A gripper's piston moves 3.3 mm up; each of its two jaws must move 2 mm outward, and come back when the piston returns. This part links them. Heights z are from the gripper's base, closed.

- Each jaw has a hardened 1 mm cross pin at x ±1.8, z 20.6. The pins move only along x.
- The part works in a slit 2.2 mm wide in the jaws, with its roof at z 25.3, and in a passage of 12.8 x 2.5 mm, long side along x. In each jaw the slit's outer end slopes from x 5.04 at z 18.9 to x 1.14 at the roof, and moves out with the jaw.
- A buffer may let the piston overrun by up to 0.35 mm.
- Piston stem: acetal, top face at z 14.85, with a 3 mm pilot bore and an M2.5 thread from 2.6 to 7.9 mm deep.
- The pins enter from above at assembly.
- 40 N thrust, up to 26 N a pin, and the jaws' blow at each stroke's end; 4 cycles a second, greased.
- Smallest end mill: 1 mm. 3,000 parts a year.

Pins rubbing at 26 N on a narrow flank call for a hard surface over a tough core, so I use case-hardened 16MnCr5. The blade is milled on a turned slug, both slots in one set-up to keep the jaws centred. The slug is then turned down to the M2.5 tang, whose thread stays soft.

The blade is 2 mm thick and 11.6 mm wide. Two slots lean 31.2° from the axis, which turns 3.3 mm into 2 mm. The wedge between them opens the jaws, and the horns outside close them. At 1.03 mm the slots just admit the 1 mm cutter. They run on 0.5 mm past the stroke, so the overrun does not drive the pins into their ends.

The horns are 1.2 mm wide and stand on 1.4 mm of steel below the slots. These roots take the jaws' blow and are the part's weak spot. The open mouth at the top gathers the pins at assembly.

CAD program (CadQuery, mm):

```python
"""Driver. Hardened blade on a threaded tang. Its wedge spreads the pins, and its horns draw them in"""

from math import atan, cos, sin
import cadquery as cq

HEAD_W = 12
HEIGHT = 27.2
JAW_STROKE = 2
PISTON_STROKE = 3.3
EDGE_BREAK = 0.15
LEAD_IN = 0.3
PORT_L = 3.2
JAW_IN = 0.3
PIN_D = 1
PIN_EDGE = 1.5 * PIN_D  # from the pin's centre to each end of its lug on the jaw
PIN_X = JAW_IN + PIN_EDGE
PIN_Z = 20.6
CAM_W = PIN_D + 0.03
CAM_RATIO = JAW_STROKE / PISTON_STROKE
CAM_SLOPE = atan(CAM_RATIO)  # 31.2 degrees from the piston's axis
RUN_ON = 0.5  # keeps the pins off the slots' ends while the buffer gives
CAM_DEPTH = PISTON_STROKE + RUN_ON
CAM_END = (PIN_X + CAM_RATIO * CAM_DEPTH, PIN_Z - CAM_DEPTH)
HORN_LAP = 0.3  # of the closing flank, beyond the closed pin
HORN_TIP = (PIN_X + CAM_W / 2 * cos(CAM_SLOPE) - HORN_LAP * sin(CAM_SLOPE),
            PIN_Z + CAM_W / 2 * sin(CAM_SLOPE) + HORN_LAP * cos(CAM_SLOPE))
PISTON_Z = PORT_L
PISTON_COLLAR_H = 0.6
PISTON_LAND = 0.8
SEAL_GROOVE_W = 2.3
SEAL_GROOVE_Z = PISTON_Z + PISTON_COLLAR_H
PISTON_TOP = SEAL_GROOVE_Z + SEAL_GROOVE_W + PISTON_LAND
SPRING_FITTED = 7.8  # 4.5 when open; with its ground ends it is solid at 3.45
SPRING_TOP = PISTON_TOP + SPRING_FITTED
BLADE_T = 2
BLADE_D = 11.6
BLADE_Z = SPRING_TOP + 0.15
BLADE_TOP = HORN_TIP[1] + LEAD_IN
BLADE_CHAMFER = 0.5
HORN_W = 1.2
TANG_D = 2.5  # M2.5
TANG_L = 7
TANG_PILOT = (3, 1)  # diameter and length; centres the driver in the stem


def half_section(points):
    """A closed profile of (radius, z) points, to be revolved about Z."""
    return cq.Workplane("XZ").polyline(points).close()


def horn_edge(z):
    """The x of the blade's outer edge at that height. It runs parallel to the slot."""
    return PIN_X + (CAM_W / 2 + HORN_W) / cos(CAM_SLOPE) - (z - PIN_Z) * CAM_RATIO


BLADE_PROFILE = [(horn_edge(BLADE_TOP), BLADE_TOP), (BLADE_D / 2, PIN_Z - (BLADE_D / 2 - horn_edge(PIN_Z)) / CAM_RATIO)]
TANG_PROFILE = [
    (TANG_D / 2 - LEAD_IN, BLADE_Z - TANG_L), (TANG_D / 2, BLADE_Z - TANG_L + LEAD_IN),
    (TANG_D / 2, BLADE_Z - TANG_PILOT[1]), (TANG_PILOT[0] / 2, BLADE_Z - TANG_PILOT[1] + EDGE_BREAK),
    (TANG_PILOT[0] / 2, BLADE_Z), (BLADE_D / 2 - BLADE_CHAMFER, BLADE_Z), (BLADE_D / 2, BLADE_Z + BLADE_CHAMFER)]

tip_x, tip_z = HORN_TIP
end_x, end_z = CAM_END
across = (CAM_W / 2 * cos(CAM_SLOPE), CAM_W / 2 * sin(CAM_SLOPE))  # from the slot's centreline to its outer flank

driver = half_section(
    [(0, BLADE_TOP), *BLADE_PROFILE, *TANG_PROFILE[::-1], (0, BLADE_Z - TANG_L)]
).revolve(360, (0, 0, 0), (0, 1, 0))
flats = (
    cq.Workplane("XY", origin=(0, 0, BLADE_Z))
    .rarray(1, BLADE_T + HEAD_W, 1, 2)
    .rect(HEAD_W, HEAD_W)
    .extrude(HEIGHT)
)
# Both slots open into one mouth, whose lead-ins gather the pins
slot = (
    cq.Workplane("XZ")
    .moveTo(0, BLADE_TOP)
    .lineTo(tip_x + LEAD_IN, BLADE_TOP)
    .lineTo(tip_x, tip_z)
    .lineTo(end_x + across[0], end_z + across[1])
    .threePointArc((end_x + across[1], end_z - across[0]), (end_x - across[0], end_z - across[1]))
    .lineTo(tip_x - CAM_W / cos(CAM_SLOPE), tip_z)
    .lineTo(0, tip_z)
    .close()
    .extrude(BLADE_T, both=True)
)

result = driver.cut(flats).cut(slot).cut(slot.mirror("YZ"))
```
